Inside a sealed underwater housing, a fisheye camera has to sit with its lens exactly at the centre of a clear dome. Design the bracket that holds it there.

All depths are measured down from the housing's ceiling. The dome's centre is at 59 mm. The camera's board is 33 mm square and 1.6 mm thick, with holes on 28 × 28 mm for 2.2 × 6.5 mm tapping screws driven from below. The lens's viewing point lies 18 mm under the board's lower face. A plug and a 4.5 mm cable leave the middle of the board's back and go up through a 12 mm hole in the ceiling's centre.

The ceiling is 52 mm across and has two M3 threads, 7 mm deep, 11 mm either side of the centre, for M3 × 8 screws. A drying capsule of 18 × 9 × 6 mm must find a place as well.

The camera weighs 28 g. The air is dry. 50 a year.

Height is what matters here. The dome's centre at 59 mm, less 18 for the lens and 1.6 for the board, puts the board's back at 39.4 mm. A 2 mm disc against the ceiling and four posts of 37.4 mm add up to that.

The disc is 51 mm across, so it drops into the 52 mm bore with 0.5 mm all round. Two 3.4 mm holes pass the M3 screws, which then reach 6 mm into the 7 mm threads. A 13 mm hole at the centre lets the cable through. The capsule is stuck under the disc's edge, between two posts.

The posts are 6.5 mm thick and stand on the board's own hole pattern, leaving the middle free for plug and cable. Their outer edges reach a 23 mm radius, inside the bore's 26. Each has a 1.8 mm pilot hole, 6.4 mm deep, for a tapping screw.

With a 28 g camera, stiffness is no issue. Sintered PA12 holds tapping screws well and gives disc and posts in one piece without tooling.

The model, in CadQuery:

```python
"""Camera carrier.

z is up. The housing's ceiling is at z = 29, the dome's centre at z = -30.
"""

import cadquery as cq

DOME_SKIRT = 30  # the dome's centre, and the lens's viewing point with it, lies this far below z = 0
POD_BORE = 52
POD_CEILING = 29
CARRIER_T, CARRIER_BOLT_X, LENS_L, CAMERA_BOARD, CAMERA_BOLTS = 2, 11, 18, (32, 1.6), 28
CAMERA_Z = LENS_L - DOME_SKIRT
CLEAR = {2.2: 2.4, 2.5: 2.7, 2.9: 3.2, 3: 3.4, 4: 4.5, 5: 5.5}
PILOT = {2.2: 1.8, 2.9: 2.3}

CARRIER_BOLTS = [(CARRIER_BOLT_X, 0), (-CARRIER_BOLT_X, 0)]

under = POD_CEILING - CARRIER_T
post_end = CAMERA_Z + CAMERA_BOARD[1]

plate = (
    cq.Workplane("XY", origin=(0, 0, under))
    .circle((POD_BORE - 1) / 2)
    .circle(13 / 2)
    .pushPoints(CARRIER_BOLTS)
    .circle(CLEAR[3] / 2)
    .extrude(CARRIER_T)
)
posts = (
    cq.Workplane("XY", origin=(0, 0, post_end))
    .rarray(CAMERA_BOLTS, CAMERA_BOLTS, 2, 2)
    .circle(6.5 / 2)
    .extrude(under - post_end)
)
pilots = (
    cq.Workplane("XY", origin=(0, 0, CAMERA_Z))
    .rarray(CAMERA_BOLTS, CAMERA_BOLTS, 2, 2)
    .circle(PILOT[2.2] / 2)
    .extrude(8)
)

result = plate.union(posts).cut(pilots)
```
